This part carries the front end of a tilting beam and its drive. Positions are from the tilt axis. On the beam side, a bearing housing has a 166 mm spigot, a 216 mm flange and eight M10 threads on a 190 mm circle. A pinion's 100 × 21 mm bearing lies 220 mm above; behind it sits a gearbox with a 110 mm spigot and M10 threads on a 135 mm circle. Beside the axis, left and right, go M12 switches (radius 160, 5° up), 25 mm stop pins (radius 127, 16.3° up) and 36 mm brush holders (radius 160, 30° up). Guards, brushes and an earth lead use M6 screws. Side plates stand 400 mm apart up to 158 mm, and 610 mm apart above. Tilt torque peaks at 2.5 kN m; the housing adds 2.3 kN m of bending. Twenty a year.

One plate holds both the beam's bearing and its drive, so their 220 mm gear centre distance is bored in a single set-up. It is laser-cut S355, welded in first and then faced, bored, reamed and tapped.

The thickness is 25 mm: 21 for the pinion's bearing and 4 for the gearbox spigot. Facing takes 1.5 mm off the housing's seat, over a 218 mm circle.

The T-shaped outline is 400 mm wide below and 610 mm above, to meet both pairs of side plates. It runs from 135 mm under the axis to 303 mm over it.

At a stop, the drive's 2.5 kN m / 0.127 m puts 20 kN on one pin, which is about 31 MPa on its hole on average. But the beam's own pin meets it 10.5 mm off the plate, and that lever raises the pressure at the hole's mouth to about 205 MPa. A full load leaning the same way adds over half as much again: that is over 300 MPa, close to S355's yield of 345 MPa, so the hole must be checked for crushing after such a hit. The gearbox screws have counterbores on the beam side, and their heads lie 8 mm outside the gear's tips, so the gearbox comes off with the beam in place.

The part in build123d (millimetres):

```python
"""Bulkhead. Carries the front bearing housing, the tilt gearmotor and its pinion's bearing, the tilt stops and the earth brushes.

The plate lies flat on its beam side, z = 0; the tilt axis is at x = y = 0, and up is +y."""

import math
from build123d import *

PITCH = {3: 0.5, 4: 0.7, 5: 0.8, 6: 1, 8: 1.25, 10: 1.5, 12: 1.75, 16: 2}  # ISO metric coarse
CLEAR = {3: 3.4, 4: 4.5, 5: 5.5, 6: 6.6, 8: 9, 10: 11, 12: 13.5, 16: 18}  # ISO 273 medium, but 18 for M16 instead of 17.5
TAP_DRILL = {3: 2.5, 4: 3.3, 5: 4.2, 6: 5, 8: 6.8, 10: 8.5, 12: 10.2}
COUNTERBORE = {8: (15, 9), 10: (18, 11)}
LEAD_IN = 0.8  # chamfer at the mouth of a seat


def mirrored(*points):
    """The points, and their mirror images across x = 0."""
    return [(side * p[0], *p[1:]) for side in (-1, 1) for p in points]


def polar(radius, angle):
    return radius * math.cos(math.radians(angle)), radius * math.sin(math.radians(angle))


def bolt_circle(diameter, count, start=0.0):
    return [polar(diameter / 2, start + 360 * k / count) for k in range(count)]


def shifted(points, x, y):
    return [(p[0] + x, p[1] + y) for p in points]


GAUGE = 3300
TILT_MODULE = 4
TILT_TEETH = 92
PINION_TEETH = 18
PINION_Z = TILT_MODULE * (TILT_TEETH + PINION_TEETH) / 2
TILT_BEARING = (55, 100, 21)
WALL = 15
WALL_IN = 45
WALL_OUT = WALL_IN + WALL
SIDE_IN = 305
SILL_Z = 158
NECK_IN = 200
FACING = 1.5  # taken off each seat of the tilt axis after welding
SEAT_S, BULKHEAD, BULKHEAD_FOOT, BULKHEAD_TOP = 54, 25, -135, 303
BEAM_Y = (446, GAUGE - WALL_OUT - SEAT_S)
BULKHEAD_Y = BEAM_Y[0] - SEAT_S
HOUSING_D = 166
HOUSING_FLANGE = 216
HOUSING_BOLTS = bolt_circle(190, 8, 22.5)
TILT_SWITCH_R = 160
TILT_STOP = 95
STOP_PIN = (25, 50)
STOP_PIN_R = 127
TILT_SWITCHES = mirrored(polar(TILT_SWITCH_R, TILT_STOP - 90))  # each is open from 92 degrees of tilt up to the stop at 95
STOP_PINS = mirrored(polar(STOP_PIN_R, TILT_STOP - 90 + 2 * math.degrees(math.asin(STOP_PIN[0] / 2 / STOP_PIN_R))))
BRUSHES = mirrored(polar(TILT_SWITCH_R, 30))
BRUSH_HOLE = 36
BRUSH_SCREWS = mirrored((27, 0))
TILT_BOX = dict(centres=-90, half=103, middle=72, hollow=(2, 142), bore=40, key=(12, 8, 110), spigot=110, face=160, thread=10, reach=130,
                taps=bolt_circle(135, 8, 22.5), bolts=[polar(67.5, a) for a in (-22.5, 67.5, 112.5, 202.5)])
SPIGOT_DEPTH = 4
PINION_HOOD_SCREWS = mirrored((188, BULKHEAD_Y - BULKHEAD / 2))
TILT_GUARD_SCREWS = mirrored((120, -122))
CARRIAGE_EARTH = (-175, -50)
WAYS = {"+x": (1, 0, 0), "-x": (-1, 0, 0), "+y": (0, 1, 0), "-y": (0, -1, 0), "+z": (0, 0, 1), "-z": (0, 0, -1)}
HIGH = (Align.CENTER, Align.CENTER, Align.MAX)


def outline(*points):
    """A closed outline through (x, y), or (x, y, radius) for a rounded corner."""
    with BuildSketch() as sketch:
        with BuildLine():
            Polyline(*[p[:2] for p in points], close=True)
        make_face()
        for p in points:
            if len(p) > 2:
                fillet(sketch.vertices().sort_by_distance((*p[:2], 0))[0], p[2])
    return sketch.sketch


def symmetric(*right):
    """The corners of an outline whose right half is given from the bottom up."""
    return [*right, *[(-p[0], *p[1:]) for p in reversed(right)]]


def holes(points, d, depth=None, on=Plane.XY):
    """Holes through the part, or from the plane down to a depth."""
    with Locations(on), Locations(*points):
        if depth:
            Cylinder(d / 2, depth, align=HIGH, mode=Mode.SUBTRACT)
        else:
            Hole(d / 2)


def tapped(points, d, depth, on):
    """Blind threads, drilled three pitches deeper."""
    holes(points, d, depth, on)
    holes(points, TAP_DRILL[d], depth + 3 * PITCH[d], on)


def seats(points, d, *mouths, depth=None):
    """H7 bores through the part, or to a depth, with a lead-in on each of these planes."""
    holes(points, d, depth, mouths[0] if depth else Plane.XY)
    for mouth in mouths:
        with Locations(*[Plane((*p, mouth.origin.Z), z_dir=mouth.z_dir) for p in points]):
            Cone(d / 2 - LEAD_IN, d / 2 + LEAD_IN, 2 * LEAD_IN, align=HIGH, mode=Mode.SUBTRACT)


def counterbored(points, d, start):
    """Clearance holes whose counterbores run up from z = start."""
    holes(points, CLEAR[d])
    holes(points, *COUNTERBORE[d], level(start + COUNTERBORE[d][1]))


def housing_seat(face):
    """The faced seat of a bearing housing, with its H7 bore and its screws' holes."""
    holes([(0, 0)], HOUSING_FLANGE + 2, FACING, face)
    seats([(0, 0)], HOUSING_D, face.offset(-FACING))
    holes(HOUSING_BOLTS, CLEAR[10])


def level(z):
    return Plane.XY.offset(z)


def facing(way, at=(0, 0, 0)):
    """A plane at a point whose z looks along an axis; its x is the part's x, or y where it looks along x."""
    return Plane(at, (0, 1, 0) if "x" in way else (1, 0, 0), WAYS[way])


UNDERSIDE = facing("-z")

with BuildPart() as part:
    extrude(outline(*symmetric((NECK_IN, BULKHEAD_FOOT), (NECK_IN, SILL_Z), (SIDE_IN, SILL_Z), (SIDE_IN, BULKHEAD_TOP))), BULKHEAD)
    housing_seat(UNDERSIDE)
    seats([(0, PINION_Z)], TILT_BEARING[1], UNDERSIDE)
    seats([(0, PINION_Z)], TILT_BOX["spigot"], level(BULKHEAD), depth=SPIGOT_DEPTH)
    counterbored(shifted(TILT_BOX["bolts"], 0, PINION_Z), 10, 0)
    holes(TILT_SWITCHES, 12)
    holes(STOP_PINS, STOP_PIN[0])
    holes(BRUSHES, BRUSH_HOLE)
    tapped([CARRIAGE_EARTH, *TILT_GUARD_SCREWS, *[p for brush in BRUSHES for p in shifted(BRUSH_SCREWS, *brush)]], 6, 12, level(BULKHEAD))
    tapped([(x, -BULKHEAD / 2) for x, _ in PINION_HOOD_SCREWS], 6, 14, facing("+y", (0, BULKHEAD_TOP, 0)))

result = part.part
```
